Inside a robot's round neck, a laser scanner and several depth sensors look out in all directions. They need a dark, see-through wall that hides and protects them.

- Datum: the neck's upright axis and the floor of the lower groove.
- Two level rings hold the wall, one below and one above. Each has a groove from 306.8 to 312 in diameter, 5 deep. The groove floors are 134 apart.
- At the rear a pillar fills 11.2 either side of the middle, between the grooves.
- It must pass the sensors' infrared light, with no seam or post in the scanner's 270 degrees ahead.
- No screws; it goes in from above before the upper ring.
- Visitors may knock on it. 10 to 30 °C.
- 60 a year.

The wall has to be clear to infrared, tough and round, so I cut it from tinted polycarbonate sheet and bend it hot round a drum. Acrylic would be as clear, but cracks more easily when knocked. A moulded ring would need a costly tool for 60 a year.

The sheet is 2 thick with an outer radius of 155.7, which leaves 0.3 on each side in the grooves. It is 133.2 high, 0.8 less than the room between the groove floors, so the rings never squeeze it.

One piece goes round 351 degrees. The open 9 degrees lie at the rear, at the pillar, so the only seam is outside the scanner's view. Each end stops about 1 short of the pillar. Over 20 K the 948 long sheet grows 948 x 0.00007 x 20 = 1.3, which the two gaps take.

CAD program (CadQuery, mm):

```python
"""Neck window."""

import math
import cadquery as cq

BELL_TOP = 550
NECK_TOP = 698
RING_H = 12
WINDOW_R = 155.7
WINDOW_T = 2
WINDOW_GAP = 4.5
GROOVE_DEEP = 5
END_PLAY = 0.8


def polar(r, angle):
    return r * math.cos(math.radians(angle)), r * math.sin(math.radians(angle))


BAND_H = NECK_TOP - BELL_TOP - 2 * RING_H
WINDOW_H = BAND_H + 2 * GROOVE_DEEP - END_PLAY

gap = (
    cq.Workplane("XY")
    .polyline([(0, 0), polar(400, 270 - WINDOW_GAP), polar(400, 270 + WINDOW_GAP)])
    .close()
    .extrude(WINDOW_H)
)

window = (
    cq.Workplane("XY")
    .circle(WINDOW_R)
    .circle(WINDOW_R - WINDOW_T)
    .extrude(WINDOW_H)
    .cut(gap)
)

result = window
```
